At each end of a robot's table a short rail ties the front leg to the rear leg and holds up one end of the travel beam. I need that rail.

- The legs' flat faces are 590 mm apart and 30 mm wide, each with a central 8 mm nut slot. Brackets join them to the rail from below.
- The beam passes underneath, against the rail. Its two 10 mm nut slots cross the rail 140.5 and 185.5 mm behind the rail's middle.
- A rubber buffer with an M5 stud sits on the inner side, at mid height, 243.5 mm behind the middle. It may be pushed with 100 N.
- A flat strip under the deck covers the top, so nothing may stand proud there.

With the carriage at this end, the beam pulls down with 120 N and twists with 10 N m about its own length. The left and right ends should take the same piece. Yearly need: 40.

Nut slots are wanted inside and below, and a flat face on top. I take a 30 × 30 mm profile in 6063-T6 with two open and two closed sides, sawn to 590 mm, drilled and anodised.

The beam hangs on two M5 screws, 45 mm apart. The twist puts 10 N m / 0.045 m = 222 N on one of them, and its half of the weight adds 60 N: about 280 N, light work for an M5.

Each screw drops through a 10 mm hole in the top skin, and its head sits on the core, 21 mm above the underside. The 5 mm head ends inside the closed slot, so the strip lies flat over it.

The screw holes are repeated at the same distances on the other side of the middle. The piece then fits either end of the table.

CAD program (CadQuery, mm):

```python
"""End rail, drawn along z from one end, so that its middle is at z = 295; its top faces +y and its inner side +x."""

import cadquery as cq

TABLE_D = 650
BAR = 30  # 30 series profile, slot 8
INNER_Y = TABLE_D / 2 - BAR
SLOT_8 = dict(mouth=8.2, lip=2.2, room=16.5, side=5, floor=8.5, depth=9)
CORE_D = 6.8
DIE_R = 0.4
CORNER_VOID = 4
CORNER_VOID_AT = 11.4
BEAM_W = 45
BEAM_Y = 163
BEAM_ACCESS = 10
BEAM_SLOTS = (BEAM_Y - BEAM_W / 2, BEAM_Y + BEAM_W / 2)
CLEAR = {2.5: 2.9, 3: 3.4, 4: 4.5, 5: 5.5, 8: 9}
BOTH = (-1, 1)

CORE_TOP = BAR - SLOT_8["depth"]


def slot_points(size, mouth, lip, room, side, floor, depth, shut=False):
    """A T-slot in the +x face of a square of that size; shut: the same room under a closed skin."""
    face = size / 2
    half = [(face - lip, room / 2), (face - side, room / 2), (face - depth, floor / 2)]
    half = half if shut else [(face + 1, mouth / 2), (face - lip, mouth / 2), *half]
    return half + [(x, -y) for x, y in half[::-1]]


def is_sharp(edge):
    """The square corners of the slots: at their mouths, lips and the outer side of their rooms."""
    c = edge.Center()
    low, high = sorted((abs(c.x), abs(c.y)))
    return high > BAR / 2 - SLOT_8["side"] + 1 and low < SLOT_8["room"] / 2 + 1


def bar(length):
    """30 x 30, slots below and on the inner side, the outer faces smooth."""
    body = cq.Workplane("XY").box(BAR, BAR, length, centered=(True, True, False)).edges("|Z").fillet(1.5)
    for angle in (0, 90, 180, 270):
        slot = cq.Workplane("XY").polyline(slot_points(BAR, **SLOT_8, shut=angle in (90, 180))).close().extrude(length)
        body = body.cut(slot.rotate((0, 0, 0), (0, 0, 1), angle))
    # Rounds the sharp corners of the extruded section, as its die has them.
    body = body.edges("|Z").filter(is_sharp).fillet(DIE_R)
    core = cq.Workplane("XY").circle(CORE_D / 2).extrude(length)
    voids = (
        cq.Workplane("XY")
        .rarray(2 * CORNER_VOID_AT, 2 * CORNER_VOID_AT, 2, 2)
        .circle(CORNER_VOID / 2)
        .extrude(length)
    )
    return body.cut(core).cut(voids)


def beam_screw_holes(points, y):
    """Screw holes down from y, and the access to them through the skin above."""
    screws = cq.Workplane("XZ", origin=(0, y, 0)).pushPoints(points).circle(CLEAR[5] / 2).extrude(CORE_TOP)
    access = (
        cq.Workplane("XZ", origin=(0, y + 4, 0))
        .pushPoints(points)
        .circle(BEAM_ACCESS / 2)
        .extrude(-SLOT_8["depth"])
    )
    return screws, access


screws, access = beam_screw_holes(
    [(0, INNER_Y + s * y) for s in BOTH for y in BEAM_SLOTS], CORE_TOP - BAR / 2
)  # alike from both ends
rail = bar(2 * INNER_Y).cut(screws).cut(access)

result = rail
```
